Cover the front of a walking robot's thigh, from the hip's twist joint to the knee. Datum: the hip centre, with the leg's axis straight down.

Inside are a 94 mm drive round the leg's axis, from 101 to 196 mm below, and a 114 mm knee drive lying across at 430 mm, from 46 mm left to 60 mm right. Their frame reaches 56 mm ahead at the top and 64 near the knee. It offers two M3 threads: one facing right, at 20 right, 52.5 ahead and 155 below; one facing left, at 45 left, 22 ahead and 342 below.

The hip's cover ends 99 mm below and twists 40 degrees either way. On the left of the knee the shin's 80 mm hub comes out, and its 120 mm cheek turns from 50.3 mm outward. On the right the knee drive's cables reach 65 mm out, and a 114 mm disc round the knee axis is glued to this half's flat end, 69 mm out. The shin's front begins 431 mm below. A rear half meets this one at the leg's axis. 40 a year, no moulds.

The cover runs from 1.5 mm under the hip's skin to the underside of the knee, about 390 mm. Its front is flat with bevelled edges, 64 mm ahead at the top and 76 at the fullest, which clears the frame all the way. Beside the upper drive the 2 mm wall leaves 3 mm.

At the knee the skin becomes a drum of 120 mm. It stops 49.2 mm to the left, about 1 mm short of the shin's cheek, with an 82 mm opening for the hub. The flat front ends level with the knee axis, 2 mm above the shin's, so the two part as the knee bends.

One screw sits on each side, high on the right and low on the left. Being on opposite sides and far apart, the two stop the shell from swinging. Their heads are sunk in 9 mm bosses.

I print it in PA12 powder and paint it: no mould would pay at 40 a year.

The part in FreeCAD (millimetres):

```python
"""Thigh front cover."""

import math
import FreeCAD as App
import Part
from FreeCAD import Vector

THIGH = 430
KNEE_FACE = 46
HUB_D = 82
SCREW_HOLE = 3.4
SCREW_HEAD = 6.4
RUN_GAP = 1
WALL = 2
SEAM = 0.3
BOSS_D = 9
BOSS_FLOOR = 2.5
KNEE_R = 60
KNEE_HALF = 66
THIGH_ROWS = [(-100.5, 52, -64, 62, 30, 36, 30, 38), (-150, 59, -67, 63, 33, 38, 33, 40), (-205, 65, -72, 63, 30, 32, 35, 34), (-260, 64, -75, 61, 19, 22, 32, 16),
              (-320, 63, -76, 53, 14, 18, 24, 8), (-375, 63, -75, 28, 11, 15, 14, 6), (-429.5, 63, -73, 0, 9, 13, 10, 6)]

X = Vector(1, 0, 0)
Z = Vector(0, 0, 1)


def outline(points):
    """A closed flat wire through corners (u, v) or (u, v, radius)."""
    corners = []
    for before, p, after in zip([points[-1], *points], points, [*points[1:], points[0]]):
        at = Vector(p[0], p[1], 0)
        if len(p) > 2 and p[2] > 0:
            a = (Vector(before[0], before[1], 0) - at).normalize()
            b = (Vector(after[0], after[1], 0) - at).normalize()
            half = a.getAngle(b) / 2
            reach = p[2] / math.tan(half)
            middle = at + (a + b).normalize() * (p[2] / math.sin(half) - p[2])
            corners.append((at + a * reach, middle, at + b * reach))
        else:
            corners.append((at,))
    edges = []
    for corner, following in zip(corners, corners[1:] + corners[:1]):
        edges.append(Part.LineSegment(corner[-1], following[0]).toShape())
        if len(following) == 3:
            edges.append(Part.Arc(*following).toShape())
    return Part.Wire(edges)


def both_sides(half):
    """A half outline that starts and ends on the middle line, with its mirror image."""
    return half[1:-1] + [(-p[0], *p[1:]) for p in half[-2:0:-1]]


def block(x0, x1, y0, y1, z0, z1):
    return Part.makeBox(x1 - x0, y1 - y0, z1 - z0, Vector(x0, y0, z0))


def rod(d, start, way, length):
    return Part.makeCylinder(d / 2, length, start, way)


def turned(points, placement):
    """The solid that an outline (radius, height) sweeps round the placement's z axis."""
    face = Part.Face(outline(points)).rotated(Vector(0, 0, 0), X, 90)
    return face.revolve(Vector(0, 0, 0), Z, 360).transformed(placement.toMatrix())


def largest(shape):
    return max(shape.Solids, key=lambda solid: solid.Volume)


def even(rows, count):
    """Rows at even steps, on curves that pass through the given ones and never overshoot them."""
    steps = [math.hypot(b[0] - a[0], max(abs(v - u) for u, v in zip(a[1:4], b[1:4]))) for a, b in zip(rows, rows[1:])]
    rates = [[(v - u) / h for u, v in zip(a, b)] for a, b, h in zip(rows, rows[1:], steps)]
    slopes = [rates[0], *([2 * p * q / (p + q) if p * q > 0 else 0 for p, q in zip(a, b)] for a, b in zip(rates, rates[1:])), rates[-1]]
    out = []
    for i in range(count):
        s, k = i * sum(steps) / (count - 1), 0
        while k < len(steps) - 1 and s > steps[k]:
            s, k = s - steps[k], k + 1
        t, h = s / steps[k], steps[k]
        out.append([(1 + 2 * t) * (1 - t) ** 2 * a + t * (1 - t) ** 2 * h * p + t * t * (3 - 2 * t) * b + t * t * (t - 1) * h * q for a, b, p, q in zip(rows[k], rows[k + 1], slopes[k], slopes[k + 1])])
    return out


def faceted(rows, wall=0):
    """A smooth solid with a flat front and bevelled edges; with a wall, the room inside it, open at the top."""
    wires = []
    for k, (z, half, front, back, across, deep, rear, radius) in enumerate(even(rows, 9)):
        half, front, back, ease, radius = half - wall, front + wall, back - wall, 0.58 * wall, radius - wall
        side = [(0, front), (half - across + ease, front, radius), (half, front + deep - ease, radius), (half, back - rear + ease, radius), (half - rear + ease, back, radius), (0, back)]
        wires.append(outline(both_sides(side)).translated(Vector(0, 0, z + wall / 2 * (k == 0))))
    return Part.makeLoft(wires, True, False, False, 8)


def barrel(radius, a, b, round_a, round_b, placement, wall=0):
    """A drum along the placement's z axis from a to b, with rounded rims; with a wall, the room inside it."""
    return turned([(0, a + wall), (radius - wall, a + wall, max(round_a - wall, 0)), (radius - wall, b - wall, max(round_b - wall, 0)), (0, b - wall)], placement)


def along_x(y=0, z=0):
    return App.Placement(Vector(0, y, z), App.Rotation(Vector(0, -0.8, 0.6), Vector(0, -0.6, -0.8), X, "ZXY"))


def thigh_skin(wall=0):
    knee = along_x(0, -THIGH)
    leg = faceted(THIGH_ROWS, wall).cut([block(-99, 99, -99, 99, -THIGH - 9, -THIGH + 1 + wall), barrel(KNEE_R + 1.5 + wall, KNEE_FACE + 3 - wall, 99, 0, 0, knee)])
    return leg.fuse(barrel(KNEE_R, -KNEE_HALF - 3, KNEE_FACE + 3.2, 3, 1, knee, wall))


def shell(skin, screws, holes=(), wall=WALL):
    """A skin made hollow, with a boss and a sunk hole at each screw; holes are cut last."""
    bosses = [rod(BOSS_D, at, way, 150) for at, way in screws]
    profile = [(0, -1), (SCREW_HOLE / 2, -1), (SCREW_HOLE / 2, BOSS_FLOOR), (SCREW_HEAD / 2, BOSS_FLOOR), (SCREW_HEAD / 2, 150), (0, 150)]
    sinks = [turned(profile, App.Placement(at, App.Rotation(Z, way))) for at, way in screws]
    hollow = skin().cut(skin(wall).cut(bosses))
    return hollow.cut([*sinks, *holes])


# the thigh's frame stands with its knee drive's output toward +x
THIGH_SCREWS = [(Vector(KNEE_FACE - RUN_GAP, y, -342), X) for y in (-22, 12)] + [(Vector(-20, y, -155), -X) for y in (-52.5, 52.5)]

whole = shell(thigh_skin, THIGH_SCREWS, [rod(HUB_D, Vector(KNEE_FACE, 0, -THIGH), X, 20)])
region = block(-300, 300, -300, -SEAM / 2, -2000, 2000)
cover = largest(whole.common(region)).removeSplitter()

result = cover
Part.show(result)
```
